- The long member of a drone's landing leg, between hinge fitting and skid.
- Datum: lower end, on the axis.
- Lower fitting: grips a 22 mm outside diameter over the first 33 mm. An M3 bolt crosses at 20 mm, in the plane in which the leg leans.
- Upper fitting: a 22.1 mm cup over the last 28 mm, its floor at 509 mm. An M3 bolt crosses at 493 mm, square to the lower one.
- The skid's axis lies 11 mm below the datum. The leg leans 15.5° off vertical.
- Worst load: 684 N straight up at the skid, which is free to slide.
- Weight counts: it flies.
- Outdoors, -10 to 55 °C; 800 a year.

Because the leg leans, the ground bends this tube more than it compresses it. The worst section is at the upper cup's mouth, 492 mm up from the skid: 684 N × 492 × sin 15.5° = 90 N m.

With 22 mm given outside, wall and alloy are open. A 0.8 mm wall has 272 mm³, so the stress is 330 MPa. 6061-T6 yields near 240 MPa and would stay bent. 7075-T6 yields near 500 MPa and holds.

The part is a plain length of drawn tube, sawn to 509 mm and cross-drilled in a jig. Both holes are 3.4 mm. The upper one runs square to the plane of bending, so it lies on the neutral axis. The lower one lies in that plane, but close to the skid, where there is little moment.

The model, in FreeCAD:

```python
"""Leg strut."""

import FreeCAD as App
import Part
from FreeCAD import Vector

CLEARANCE = {3: 3.4, 4: 4.5, 5: 5.5}  # drills for metric screws
LEG_L = 546
CUP_FLOOR = -26
CUP_BOLT_Z = -42
STRUT_D = 22
STRUT_WALL = 0.8
TEE_FLOOR = 11
TEE_PIN_Z = 31
STRUT_L = LEG_L + CUP_FLOOR - TEE_FLOOR
STRUT_HOLES = (TEE_PIN_Z - TEE_FLOOR, STRUT_L + CUP_BOLT_Z - CUP_FLOOR)  # the lower along x, the upper along y

strut = Part.makeCylinder(STRUT_D / 2, STRUT_L)
strut = strut.cut(Part.makeCylinder(STRUT_D / 2 - STRUT_WALL, 2 * STRUT_L, Vector(0, 0, -STRUT_L / 2)))
for start, direction in (
    (Vector(-STRUT_D, 0, STRUT_HOLES[0]), Vector(1, 0, 0)),
    (Vector(0, -STRUT_D, STRUT_HOLES[1]), Vector(0, 1, 0)),
):
    strut = strut.cut(Part.makeCylinder(CLEARANCE[3] / 2, 2 * STRUT_D, start, direction))

result = strut
Part.show(result)
```
